- Carries a servo motor and closes the gear housing under it, on a robot's elbow.
- Datum: the housing's top face and the axis of the driven wheel (0, 0), in mm.
- Housing: x −76.5 to 35.5, y −64 to 40. M5 screw ways at x −67.5 and 26.5, y −55 and 31. Two 4 mm dowels stand out 6 mm at (−67.5, 6) and (15.5, −48).
- Motor axis at (−31, −26), 40.5 mm from the wheel's. Flange 55 mm square, pilot 40 × 2.5 mm, four M4 bolts on 63 mm. Its 27 mm pinion is fitted before the motor.
- The motor's mounting face is 12 mm above the datum.
- The wheel's screw head, 8.5 mm across, turns up to 5 mm above the datum. The washer under it, 20 mm across, turns level with the datum.
- A sheet guard fits over the x sides, with M4 screws at y −42 and −6, 6 mm up.
- Motor peak 3.9 N m. Spatter outside, gear oil inside. 200 a year.

This plate sets the centre distance of the gear pair, so position matters more than strength: at 3.9 N m the tooth force is only about 310 N. I mill it from 12 mm aluminium 6061-T6 with the housing's outline, so that the two close flush.

The motor's 40 mm pilot seat and the two dowel holes are cut in one set-up, which ties the motor's axis to the wheel's. The dowel holes are reamed 0.05 mm over the pins, so the plate lifts off by hand once the sealant under it is broken. A 29 mm hole lets the 27 mm pinion through with the motor.

Underneath, a pocket 24 mm wide and 6.5 mm deep clears the turning screw head by 1.5 mm and leaves 5.5 mm of plate above it. The motor bolt at (−8.8, −3.8) comes out in this pocket: it has only those 5.5 mm of thread, which is enough for an M4 here, but oil can climb it. Its thread therefore gets liquid sealant, as do the joints under the plate and under the motor's flange. The four M5 heads are sunk 5.5 mm. The guard's M4 threads are 8 mm deep in the edges, at mid-thickness. The plate is painted against spatter.

The model, in FreeCAD:

```python
"""J4 motor plate. The origin is not the brief's datum: here the wheel's axis lies at (20.5, -26), and the housing's top face at z = 112."""

import math
import FreeCAD as App
import Part
from FreeCAD import Vector

PITCH = {3: 0.5, 4: 0.7, 5: 0.8, 6: 1, 8: 1.25, 10: 1.5, 12: 1.75, 16: 2}
CLEARANCE = {3: 3.4, 4: 4.5, 5: 5.5, 6: 6.6, 8: 9, 10: 11, 16: 18}
COUNTERBORE = {3: 6.5, 4: 8, 5: 10, 6: 11, 8: 15, 10: 18}
LEAD_IN = 0.5
SLIP = 0.05  # a pair of dowels is tight in one piece, and the other is reamed so much over
CENTRE = (0, 0)


def polar(radius, angle, at=CENTRE):
    return at[0] + radius * math.cos(math.radians(angle)), at[1] + radius * math.sin(math.radians(angle))


def ring(circle, count, start=0, at=CENTRE):
    return [polar(circle / 2, start + 360 * k / count, at) for k in range(count)]


def grid(us, vs):
    return [(u, v) for u in us for v in vs]


def both(size, about=0):
    return about - size, about + size


def tapped(point, inward, d, depth):
    """A blind tapped hole, with the core drilled on past the thread."""
    core = d - PITCH[d]
    drilled = depth + 3 * PITCH[d]
    thread = Part.makeCylinder(d / 2, depth, point, inward)
    drill = Part.makeCylinder(core / 2, drilled - depth, point + inward * depth, inward)
    tip = Part.makeCone(core / 2, 0, 0.18 * core, point + inward * drilled, inward)
    return thread.multiFuse([drill, tip])


SMALL_MOTOR_PILOT, SMALL_MOTOR_CIRCLE, SMALL_MOTOR_BOLT = 40, 63, 4
J4_PINION_AT, J4_BOSS = (20.5, -26), 88
J4_WHEEL_PITCH, SMALL_PINION_PITCH = 56, 25
SMALL_PINION_TIP = SMALL_PINION_PITCH + 2
J4_CENTRES = (J4_WHEEL_PITCH + SMALL_PINION_PITCH) / 2
J4_MOTOR_AT = polar(J4_CENTRES, 220, J4_PINION_AT)
J4_BOX_X, J4_BOX_Y, J4_BOX_RADIUS = both(56), (-90, 14), 12
J4_BOX_SCREWS = grid(both(47), (-81, 5))
PLATE, J4_HOUSING_THICK = 12, 24
J4_DOWELS, J4_PIN = [(-47, -20), (36, -74)], (4, 12)

BOTTOM = J4_BOSS + J4_HOUSING_THICK
TOP = BOTTOM + PLATE
J4_COVER_SCREWS = grid((-68, -32), [TOP - PLATE / 2])

plate = Part.makeBox(J4_BOX_X[1] - J4_BOX_X[0], J4_BOX_Y[1] - J4_BOX_Y[0], PLATE, Vector(J4_BOX_X[0], J4_BOX_Y[0], BOTTOM))
uprights = [e for e in plate.Edges if e.BoundBox.ZLength > PLATE / 2]
plate = plate.makeFillet(J4_BOX_RADIUS, uprights)

cuts = []

# motor side
x, y = J4_MOTOR_AT
pilot = SMALL_MOTOR_PILOT / 2
cuts.append(Part.makeCone(pilot, pilot + LEAD_IN, LEAD_IN, Vector(x, y, TOP - LEAD_IN)))
cuts.append(Part.makeCylinder(pilot, 3 - LEAD_IN, Vector(x, y, TOP - 3)))
cuts.append(Part.makeCylinder((SMALL_PINION_TIP + 2) / 2, PLATE, Vector(x, y, BOTTOM)))
for x, y in ring(SMALL_MOTOR_CIRCLE, 4, 45, J4_MOTOR_AT):
    cuts.append(Part.makeCylinder(SMALL_MOTOR_BOLT / 2, PLATE, Vector(x, y, BOTTOM)))
for x, y in J4_BOX_SCREWS:
    cuts.append(Part.makeCylinder(CLEARANCE[5] / 2, PLATE, Vector(x, y, BOTTOM)))
    cuts.append(Part.makeCylinder(COUNTERBORE[5] / 2, 5.5, Vector(x, y, TOP - 5.5)))
for x, y in J4_DOWELS:
    cuts.append(Part.makeCylinder((J4_PIN[0] + SLIP) / 2, PLATE, Vector(x, y, BOTTOM)))

# gear side: room for the wheel's screw
cuts.append(Part.makeCylinder(24 / 2, 6.5, Vector(*J4_PINION_AT, BOTTOM)))

# motor cover
for way in (1, -1):
    for y, z in J4_COVER_SCREWS:
        cuts.append(tapped(Vector(way * J4_BOX_X[1], y, z), Vector(-way, 0, 0), 4, 8))

result = plate.cut(cuts).removeSplitter()
Part.show(result)
```
